- Ceiling end of a lantern's suspension, 3,000 a year. It hangs from a lamp pipe, holds the top quick link, lets the cord through and carries the ring that closes the ceiling cover.
- Datum: the ring's lower face when closed; heights go up from there.
- Pipe: 1/4 IPS straight thread (13.7 mm, 18 an inch), from above, its end at 10 mm. At least 7 mm must engage. A lock nut seats on the top, at 24 mm.
- Ring: M24 × 1.5 inside, 7.5 mm high, screwed up from below. The cover's hole is 25.4 mm.
- Cord: 6.4 mm, in a flanged bush 8.4 mm across and 11 mm long under a 12.1 × 4 mm flange. The pipe should keep the bush from coming out.
- Quick link: 3.5 mm wire, free to swing.
- Load: 141 N down.

Thread, passage and loop in one piece suggest a casting, and at 3,000 a year zinc die-casting gives the shape with little machining. The loop lies in the parting plane, and the lower end faces slope for draft. The top is drawn flat, as the lock nut needs it, and so has no draft: the casting must rise 0.5 mm there from the rim to the middle, and be faced flat at 24 mm. The bore is then drilled and tapped and the outside threaded.

The M24 body is 24 mm high. Its 1/4 IPS thread runs 18.5 mm down, so the pipe engages 14 mm. Below, a 12.2 mm bore ends in a step at 3 mm, where the bush's flange rests, and an 8.5 mm hole goes on through a 15 mm hub. The pipe's end stands 3 mm above the flange and keeps the bush in.

The loop is a 4 mm section, 21 mm wide, reaching 25 mm below the datum. Even if one section took the whole moment, 70.5 × 8.5 = 599 N·mm on 6.28 mm³ gives 95 MPa, or about 155 inside the R4 corners. Die-cast zinc yields above 200.

The model, in CadQuery:

```python
"""Collar loop."""

import cadquery as cq

HUB_D, HUB_H, LOOP_W, LOOP_DROP, LOOP_D = 15, 7, 21, 25, 4
COLLAR_D = 24
COLLAR_H = 24
COLLAR_TAP = 18.5
COLLAR_BORE = 12.2
COLLAR_DRILL = 21
CORD_HOLE = 8.5
IPS_4 = 13.7

machined = True

r, top = (LOOP_W - LOOP_D) / 2, -0.5 - LOOP_D / 2
bend = 4
spring = LOOP_W / 2 - LOOP_DROP
path = (
    cq.Workplane("XZ")
    .moveTo(-4, top)
    .lineTo(-r + bend, top)
    .tangentArcPoint((-r, top - bend), relative=False)
    .lineTo(-r, spring)
    .tangentArcPoint((r, spring), relative=False)
    .lineTo(r, top - bend)
    .tangentArcPoint((r - bend, top), relative=False)
    .lineTo(4, top)
)
wire_form = cq.Workplane("YZ", origin=(-4, 0, top)).circle(LOOP_D / 2).sweep(path)

# the lower end faces slope for draft; the top is flat, for the lock nut
loop = (
    cq.Workplane("XZ")
    .polyline([
        (0, -HUB_H - 1), (HUB_D / 2, -HUB_H), (HUB_D / 2, 0), (COLLAR_D / 2 - 1, 0.5), (COLLAR_D / 2, 1.5),
        (COLLAR_D / 2, COLLAR_H - 1), (COLLAR_D / 2 - 1, COLLAR_H), (0, COLLAR_H),
    ])
    .close()
    .revolve(360, (0, 0), (0, 1))
    .edges(cq.selectors.NearestToPointSelector((0, 0, 0)))
    .fillet(0.8)
    .union(wire_form)
)
if machined:
    loop = loop.faces(">Z").workplane(origin=(0, 0, COLLAR_H)).hole(IPS_4, COLLAR_TAP)  # 1/4 IPS
    loop = (
        loop.faces(">Z")
        .workplane(origin=(0, 0, COLLAR_H))
        .cboreHole(CORD_HOLE, COLLAR_BORE, COLLAR_DRILL, depth=COLLAR_H + HUB_H + 1)
    )

result = loop
```
